The medical case that our drone lowers needs a soft finger grip on one rounded corner, easy to find in a hurry and in gloves.

The case's middle band has a flat pad there, 12 mm wide and 45 mm high. Taking the pad's lower edge as zero, the ground is 41 mm below when the case stands. The grip should be free to grasp both above and below the pad. Someone may drag or lift the full case by it, which is 45 N. It must not scratch people or catch hard on anything as the case is winched up. It gets wet, and is wiped with disinfectant. One per case, 40 a year.

A stiff handle could catch during hoisting, so the grip is a strip of 2 mm webbing, which bends away. I cut it by laser, since the beam melts the edge and keeps the weave from fraying.

It is 11 mm wide, just inside the 12 mm pad, and 78 mm long. Bonded over the pad's full 45 mm height, it leaves 17 mm free above and 16 mm below for the fingers, and the lower end stays 25 mm off the ground. Less the two screw holes, the bond covers 477 mm², so 45 N along the strip puts only 0.09 MPa on the glue. Peeling from a free end is harsher and needs a pull test after wetting and disinfectant. A case lifted by the upper end swings until its weight hangs below the strip, which then pulls nearly square off the pad: 45 N over 11 mm is 4.1 N/mm, about all that many flexible glues hold on plastic even when dry. Glue alone would not be safe to lift by, so two M3 x 14 screws hold the strip as well, with low domed heads outside, 7 mm washers on both faces and lock nuts inside. Their 3.4 mm holes lie on the strip's centre line, 18 and 37 mm above the pad's lower edge, and I ask the band's designer for the same two through the pad. If the glue peels as far as a washer, that screw takes the load: 45 N on the 7.6 mm of webbing beside its hole is 3 MPa, which is little for webbing. The corners have a 2 mm radius, so no sharp point scratches a hand; peel would start at the pad's upper or lower edge, where the strip comes free.

CAD program (FreeCAD, mm):

```python
"""Pull tab, lying flat: y runs up from the pad's lower edge, z outward from its face."""

import FreeCAD as App
import Part
from FreeCAD import Vector

part = Part.makeBox(11, 78, 2, Vector(-5.5, -16, 0))
corners = [e for e in part.Edges if e.BoundBox.ZLength > 1]
part = part.makeFillet(2, corners)

# for two M3 screws through the band, which hold the strip where glue would peel
for y in (18, 37):
    part = part.cut(Part.makeCylinder(3.4 / 2, 4, Vector(0, y, -1)))

result = part
Part.show(result)
```
